Side plates hang a 250 mm track wheel under the travel beam of a welding portal, one on each side of the wheel; take the axle's centre as datum. The beam is a 200 mm square tube whose underside lies 133 mm above it, the rail's top lies 125 mm below, and a flanged bearing with four M14 screws on a 105 mm square sits on the plate's outer face and carries 6 kN upward, 25 mm outside that face. The 45 mm axle must enter from below with its wheel already pressed on, and on some plates a cross plate 90 mm wide joins the inner face, its middle 190 mm along the track from the axle (185 mm at the rear wheel) and 38 mm below it; 200 plates are needed a year.

The plate joins beam and bearing, yet has to let a finished wheel set in. It is laser-cut from 15 mm S235, 470 mm wide and 320 mm high, and welded to the beam's side.

- **Height:** it reaches 233 mm above the axle, so it overlaps the beam by 100 mm for the welds. It ends 87 mm below the axle, 38 mm clear of the rail.
- **Width:** half of 470 is 235 mm, exactly the far edge of the cross plate (190 + 45).
- **Slot:** 64 mm wide, open at the bottom and rounded about the axle. The shaft passes with 9.5 mm each side, and 13.5 mm of steel stays between slot and screw holes.
- **Threads:** M14 in 15 mm of plate gives a full diameter of engagement. They are tapped after welding, in line with the opposite plate.
- **Stress:** 6 kN on 32.5 mm to the plate's middle is 195 N m. It enters through the screws, only 80 mm below the beam, and can't spread over the whole width. Across the 105 x 15 mm between the screws alone it is 50 MPa, about a fifth of the 235 MPa at which S235 yields.

The model, in CadQuery:

```python
"""Cheek."""

import cadquery as cq

RAIL_H = 107
SOLE = (260, 100, 15)
RAIL_TOP = SOLE[2] + RAIL_H
WHEEL_D = 250
AXLE_Z = RAIL_TOP + WHEEL_D / 2
CHEEK_W, CHEEK_T, CHEEK_Z, CHEEK_SLOT = 470, 15, (160, 480), 64
UCF_BOLTS = 105


result = (
    cq.Workplane("XY")
    .moveTo(0, sum(CHEEK_Z) / 2 - AXLE_Z)
    .rect(CHEEK_W, CHEEK_Z[1] - CHEEK_Z[0])
    .extrude(CHEEK_T)
    .edges("|Z")
    .fillet(15)
    .moveTo(0, -CHEEK_W / 2)
    .slot2D(CHEEK_W + CHEEK_SLOT, CHEEK_SLOT, 90)  # the wheel set goes in from below
    .cutThruAll()
    .rarray(UCF_BOLTS, UCF_BOLTS, 2, 2)
    .circle(14 / 2)
    .cutThruAll()
)
```
